When a drone's parachute hatch unlatches, something must push its front edge up into the airstream. A spring does the work; this part sits over the spring and passes its force to the lid.

Heights are from the floor of the parachute bay. The spring is 14 mm across, stands on the floor and is 57 mm high with the lid shut, pushing with 8.6 N. The lid's pad then lies at 59 mm. Around the spring stands a fixed cup, 31.5 mm high, bored 20.6 mm. Near the top it narrows by a 45° shoulder, from 28.4 to 29.7 mm, to an 18 mm mouth.

The lid must be followed for 20 mm, and the part must stay in the cup after the lid has gone. Closing the lid may press it 2 mm lower than its rest position. The cup is fixed down after this part is inside. Quantity: 150 a year.

I make it a cap over the spring, printed in ASA with its closed end on the bed so that the long bore needs no support.

The bore is 14.8 mm, 0.4 mm clear of the spring all round. The outside is 17.4 mm, 0.3 mm clear of the mouth all round, which leaves a 1.3 mm wall; 8.6 N asks no more. A 2 mm crown over the spring brings the top to 59 mm, where the lid's pad waits.

At the foot a 20 mm collar, 6.7 mm high, runs in the cup's bore. Its upper edge slopes at 45° like the cup's shoulder, and the two meet after exactly 20 mm. The slope also prints cleanly. The lower end hangs 2 mm above the floor, which gives the overtravel for closing. The part goes into the cup from below.

The part in build123d (millimetres):

```python
"""Ejector. A plunger over the spring; its collar keeps it in the cup when the lid has gone."""

from build123d import *

SPRING_D = 14
SPRING_FITTED = 57
EJECTOR_D = 17.4
EJECTOR_CROWN = 2
EJECTOR_COLLAR = (20, 6.7)
EJECTOR_CLEAR = 2
EJECTOR_HIGH, EJECTOR_STEP = SPRING_FITTED + EJECTOR_CROWN, (EJECTOR_COLLAR[0] - EJECTOR_D) / 2


def turned(profile):
    """A closed outline of (radius, z), revolved."""
    with BuildPart() as part:
        with BuildSketch(Plane.XZ):
            Polygon(*profile, align=None)
        revolve()
    return part.part


bore, r, collar, shoulder = SPRING_D / 2 + 0.4, EJECTOR_D / 2, EJECTOR_COLLAR[0] / 2, EJECTOR_CLEAR + EJECTOR_COLLAR[1]

result = turned([(bore, EJECTOR_CLEAR), (collar, EJECTOR_CLEAR), (collar, shoulder), (r, shoulder + EJECTOR_STEP), (r, EJECTOR_HIGH - 0.5), (r - 0.5, EJECTOR_HIGH),
               (0, EJECTOR_HIGH), (0, SPRING_FITTED), (bore, SPRING_FITTED)])
```
